At the rear end of a helicopter's tail boom, one part must join the tail gear case to the tube and carry the end of the drive shaft inside it. We need 200 a year.

Distances run from the boom's end face, positive rearward.
- Boom: aluminium tube, 45 mm outside, 43 mm bore, with a 3.4 mm hole in each side at −9 mm.
- Gear case: front face at +3 mm, 30 mm bore, 3.4 mm holes at top and bottom at +7 mm.
- Shaft: 8 mm diameter, with a gear's back at +15 mm and a shoulder at −4 mm; two bearings 8 × 16 × 5 mm go between these. Ahead of the shoulder it grows to 10 mm.
- Gear force on the shaft: about 95 N at 6,850 rpm.
- Tail thrust: 31 N sideways at +38 mm. A knock on the fin twists the joint with 6 N m.
- No play may develop under vibration.

Everything here is round and on one axis, so I turn it from 6061 bar. The bearing seats and the 29.96 mm nose that centres the gear case then share one axis.

A 3 mm flange separates boom and case. Ahead of it a 42.75 mm spigot goes 45 mm into the boom, one tube diameter, and is bonded. The length resists rocking, and the adhesive fills the 0.12 mm gap, which screws alone would leave free to fret. Two M3 screws back up the bond: 6 N m over 43 mm puts 140 N on each.

The spigot's wall is 4.9 mm where those screws bite and 1.9 mm beyond, to save weight at the tail. The two bearing seats lie at the ends of the 19 mm available, with a 13 mm bore between them as a shoulder. They are set 0.1 mm closer than the shaft allows, so the bearings aren't squeezed.

The model, in CadQuery:

```python
"""Tail plug. Holds the rear bearings and carries the tail case; it is bonded one diameter deep into the boom, and screwed.

The origin is the middle of its rear end, 15 mm behind the boom's end face; z points forward, y up."""

import cadquery as cq

END_PLAY = 0.1
BOOM_D = 45
BOOM_WALL = 1
PLUG_NOSE = 12
PLUG_FLANGE = 15
TAIL_PLUG_L = 60
PLUG_SEAT = 19
PLUG_SCREW = 24
NOSE_SCREW = 8
CASE_BORE = 30
PITCH = 0.5  # of M3 threads: ISO coarse
GRIPPED = 0.01

BOOM_BORE = BOOM_D - 2 * BOOM_WALL
BOOM_PLUG_D = BOOM_BORE - 0.25  # slides into the tube as drawn

edge = 0.3  # lead-in on each outer corner
nose_r = (CASE_BORE - 0.04) / 2
flange_r = BOOM_D / 2
plug_r = BOOM_PLUG_D / 2
bearing_r = (16 - GRIPPED) / 2
rib_r = 13 / 2
rib_top = PLUG_SEAT - 5 - END_PLAY
seat_top = PLUG_SEAT - END_PLAY
screw_r = 33 / 2
screw_top = PLUG_SCREW + 5
hollow_r = 39 / 2

# The half section of the turned piece, as (r, z)
section = [
    # outside, going forward
    (nose_r - edge, 0), (nose_r, edge),
    (nose_r, PLUG_NOSE),
    (flange_r - edge, PLUG_NOSE), (flange_r, PLUG_NOSE + edge),
    (flange_r, PLUG_FLANGE - edge), (flange_r - edge, PLUG_FLANGE),
    (plug_r, PLUG_FLANGE),
    (plug_r, TAIL_PLUG_L - edge), (plug_r - edge, TAIL_PLUG_L),
    # inside, going back
    (hollow_r + edge, TAIL_PLUG_L), (hollow_r, TAIL_PLUG_L - edge),
    (hollow_r, screw_top),
    (screw_r + edge, screw_top), (screw_r, screw_top - edge),
    (screw_r, seat_top),
    (bearing_r + edge, seat_top), (bearing_r, seat_top - edge),
    (bearing_r, rib_top),
    (rib_r + edge, rib_top), (rib_r, rib_top - edge),
    (rib_r, 5 + edge), (rib_r + edge, 5),
    (bearing_r, 5),
    (bearing_r, edge), (bearing_r + edge, 0),
]
piece = cq.Workplane("XZ").polyline(section).close().revolve(360, (0, 0, 0), (0, 1, 0))

# M3 holes for the boom's screws, through the wall on both sides
boom_screws = (
    cq.Workplane("YZ", origin=(0, 0, PLUG_SCREW))
    .circle(3 / 2)
    .extrude(BOOM_D, both=True)
)

# Blind M3 holes for the tail case's screws, above and below; each ends in the drill's point
mouth = CASE_BORE / 2
drill_r = 3 / 2 - PITCH / 2
thread_end = mouth - 6
drill_end = thread_end - 2 * PITCH
nose_screw = (
    cq.Workplane("XY", origin=(0, 0, NOSE_SCREW))
    .polyline([
        (0, mouth), (3 / 2, mouth), (3 / 2, thread_end),
        (drill_r, thread_end), (drill_r, drill_end), (0, drill_end - 0.6 * drill_r),
    ])
    .close()
    .revolve(360, (0, 0, 0), (0, 1, 0))
)

result = piece.cut(boom_screws).cut(nose_screw).cut(nose_screw.mirror("XZ"))
```
